- Job: a black ornament on the left of a toy robot's white chest, softly padded in look, rising from beside the belly towards the shoulder.
- Datum: the lower of two 2.6 mm holes in the chest, both running straight front to back. The upper hole is 8.6 mm further out and 12.5 mm higher.
- The chest is curved both ways. Its skin lies about 5 mm further back at the upper hole than at the lower one.
- Behind each hole is a flat, 3 to 4 mm behind the skin, reachable until the torso is closed.
- A round collar of 26.8 mm radius stands out of the belly. Its centre is 19.6 mm inward of the datum and 28.2 mm below it.
- Must survive a child's fingernails and falls from 0.85 m. No paint, no screws in sight.
- 120,000 a year.

The contrast has to come from the material, so this is a separate piece moulded in black ABS. Its back is cut to the chest's own curve with 0.06 mm to spare, so the edge leaves no gap for a fingernail.

The front swells like a cushion. The bulge over the line between its edges grows from 1.2 mm at the low tip to 3.8 mm near the top. The lower end is cut to a radius 0.06 mm larger than the collar, so the two meet closely.

Two 2.4 mm pegs point straight back, along the pull of the mould, and pass the 2.6 mm holes. They stand 2.2 mm past the flats inside. That length holds just the volume of a head 4 mm across and 0.8 mm high, to which each peg is staked. Two pegs also stop the strip from turning, and nothing shows in front.

CAD program (CadQuery, mm):

```python
"""Left chest strip, drawn with its pegs staked; make_left_chest_strip(False) gives it as moulded.
x counts from the robot's middle to its left, z upward, and the front faces -y. The datum, the lower hole, runs along y at x = 19.6, z = 153."""

import math
import cadquery as cq

DRAFT = 0.7  # degrees
SKIN_DRAFT = 1.5
PEG_D = 2.4
CRANK_Y = -4
CRANK_Z = 146
DOME_TILT = 38
DOME_AT = 34.5
CHEST = ((120.6, 36.6, 26.9, 27.6, 3), (126.4, 43.2, 30.6, 31.4, 3), (136, 43.2, 32.5, 33, 3), (148, 43, 33.2, 33.5, 3), (160, 42.6, 31.6, 32.5, 3), (169, 42, 28.5, 30, 3.1),
         (174, 41, 25, 27, 3.2), (176, 39, 21.5, 24.5, 3.3))
STRIP = ((146.2, 15.4, 19, 32.1, 31.6, 1.2), (148.6, 12, 20.6, 32.3, 31.4, 2.6), (154, 15.3, 25.4, 31.6, 29.8, 3), (160.5, 19.4, 30.6, 29.8, 26.3, 3.3), (168, 24, 35.4, 26.4, 20.2, 3.6),
         (173, 26.2, 37.6, 24, 16.8, 3.7), (177, 27.6, 38, 18.4, 11.6, 3.8), (180.4, 32.4, 36.2, 9.5, 8, 2))
STRIP_PEGS = ((19.6, 153), (28.2, 165.5))
COLLAR_R = 26.8


def taper(length, draft):
    return abs(length) * math.tan(math.radians(draft))


def bore(at, d, a, b):
    """A round of diameter d along y, from a to b."""
    plane = cq.Plane(origin=(at[0], a, at[1]), xDir=(0.6, 0, 0.8), normal=(0, b - a, 0))
    return cq.Workplane(plane).cylinder(abs(b - a), d / 2, centered=(True, True, False))


def even(rows, count):
    """Rows at even steps, on curves that pass through the given ones and never overshoot them."""
    steps = [math.hypot(b[0] - a[0], max(abs(v - u) for u, v in zip(a[1:5], b[1:5]))) for a, b in zip(rows, rows[1:])]
    rates = [[(v - u) / h for u, v in zip(a, b)] for a, b, h in zip(rows, rows[1:], steps)]
    slopes = [rates[0], *([2 * p * q / (p + q) if p * q > 0 else 0 for p, q in zip(a, b)] for a, b in zip(rates, rates[1:])), rates[-1]]
    out = []
    for i in range(count):
        s, k = i * sum(steps) / (count - 1), 0
        while k < len(steps) - 1 and s > steps[k]:
            s, k = s - steps[k], k + 1
        t, h = s / steps[k], steps[k]
        out.append([(1 + 2 * t) * (1 - t) ** 2 * a + t * (1 - t) ** 2 * h * p + t * t * (3 - 2 * t) * b + t * t * (t - 1) * h * q
                    for a, b, p, q in zip(rows[k], rows[k + 1], slopes[k], slopes[k + 1])])
    return out


def arch(z, half, front, n, slope, lean):
    """The front half of a section across z; n is 2 for an ellipse and more for a fuller one."""
    draw = min(slope * front, 0.6 * half)
    turns = [k * math.pi / 200 for k in range(201)]
    rise = [abs(math.sin(t)) ** (2 / n) if 0 < k < 200 else 0 for k, t in enumerate(turns)]
    fine = [((half - draw * r) * math.copysign(abs(math.cos(t)) ** (2 / n), math.cos(t)), -front * r) for t, r in zip(turns, rise)]
    run = [0]
    for a, b in zip(fine, fine[1:]):
        run.append(run[-1] + math.dist(a, b))
    flat = [fine[0]]
    for k in range(1, 14):
        s = run[-1] * k / 14
        i = max(j for j in range(200) if run[j] <= s)
        flat.append([a + (b - a) * (s - run[i]) / (run[i + 1] - run[i]) for a, b in zip(fine[i], fine[i + 1])])
    flat.append(fine[-1])
    ways = [cq.Vector(-draw, -way * front, way * lean * front).normalized() * (run[-1] / 14) for way in (1, -1)]
    return cq.Edge.makeSpline([cq.Vector(x, y, z + lean * abs(y)) for x, y in flat], tangents=ways, parameters=list(range(15)), scale=False)


def trunk(proud):
    """The front half of the chest, drafted from y = 0, with its skin moved outward by proud."""
    fine, laid = even(CHEST, 800), []
    first, last = CHEST[0][0], CHEST[-1][0]
    start, end = first - 0.7 * proud, last + 0.7 * proud
    for row in even(CHEST, 16):
        z = start + (row[0] - first) * (end - start) / (last - first)
        near = [(r, math.sqrt(proud ** 2 - (r[0] - z) ** 2)) for r in fine if abs(r[0] - z) < proud]
        laid.append((z, max(r[1] + reach for r, reach in near), max(r[2] + reach for r, reach in near), near[len(near) // 2][0][4]))
    wires = []
    for k, (z, half, front, n) in enumerate(laid):
        a, b = laid[max(k - 1, 0)], laid[min(k + 1, len(laid) - 1)]
        steep = min(math.hypot(1, abs(b[1] - a[1]) / (b[0] - a[0])), 2)
        lean = taper(1, DRAFT + 0.2) * (1 - 2 * (z - laid[0][0]) / (laid[-1][0] - laid[0][0]))
        curve = arch(z, half, front, n, taper(steep, SKIN_DRAFT), lean)
        wires.append(cq.Wire.assembleEdges([curve, cq.Edge.makeLine(cq.Vector(-half, 0, z), cq.Vector(half, 0, z))]))
    return cq.Workplane(obj=cq.Solid.makeLoft(wires))


def lens_section(corner_a, corner_b, bulge, fullness=0.8):
    """A closed, rounded section on the line between two points, bulging to both sides."""
    middle, half = (corner_a + corner_b) * 0.5, (corner_b - corner_a) * 0.5
    turns = [(k + 0.5) * math.pi / 7 for k in range(14)]
    full = lambda v: math.copysign(abs(v) ** fullness, v)
    points = [middle + half * full(math.cos(t)) + bulge * full(math.sin(t)) for t in turns[10:] + turns[:10]]
    return cq.Wire.assembleEdges([cq.Edge.makeSpline(points, periodic=True, parameters=list(range(15)))])


def cushion(rows):
    """A rounded trim that lies on the chest."""
    sections = [lens_section(cq.Vector(x0, -d0, z), cq.Vector(x1, -d1, z), cq.Vector(0, -h, 0)) for z, x0, x1, d0, d1, h in even(rows, 12)]
    return cq.Workplane(obj=cq.Solid.makeLoft(sections))


def toward(angle, length=1.0):
    return length * math.cos(math.radians(angle)), length * math.sin(math.radians(angle))


def hood(r, back):
    """A half ball round the collar's centre, on a drafted neck."""
    dy, dz = toward(180 + DOME_TILT, DOME_AT)
    y, z = CRANK_Y + dy, CRANK_Z + dz
    corner = r - taper(r, 1)
    run = (r - 1) * math.tan(math.radians(89 / 2))
    out, up = toward(89, run)
    return (
        cq.Workplane("XY", origin=(0, 0, z))
        .moveTo(0, back)
        .lineTo(r + taper(back - y, 1), back)
        .lineTo(corner + out, y - r + up)
        .tangentArcPoint((corner - run, y - r), relative=False)
        .lineTo(0, y - r)
        .close()
        .revolve(360, (0, 0, 0), (0, 1, 0))
    )


def chest_depth(x, z):
    _, half, front, _, n = min(even(CHEST, 200), key=lambda row: abs(row[0] - z))
    return front * (1 - (abs(x) / (half - 0.7)) ** n) ** (1 / n)


def stake_seat(at):
    """The y of the flat inside the chest on which a trim's peg is staked."""
    return -round(chest_depth(abs(at[0]) + 2, at[1] + 1.5) - 2.6, 1)


def staked(at, set_down):
    """A trim's peg: as moulded, or with its end staked to a head of the same volume."""
    seat, head_d, head_h = stake_seat(at), 4, 0.8
    if set_down:
        return bore(at, PEG_D, seat, -45).union(bore(at, head_d, seat, seat + head_h))
    return bore(at, PEG_D, seat + head_h * (head_d / PEG_D) ** 2, -45)


def chest_trim(shape, pegs, set_down, under=0.06):
    skin, chest = trunk(0.6), trunk(under)
    for at in pegs:
        peg = staked(at, set_down)
        shape = shape.union(peg.intersect(skin))
        chest = chest.cut(peg)
    return shape.cut(chest)


def make_left_chest_strip(set_down=True):
    return chest_trim(cushion(STRIP).cut(hood(COLLAR_R + 0.06, -19)), STRIP_PEGS, set_down)


result = make_left_chest_strip()
```
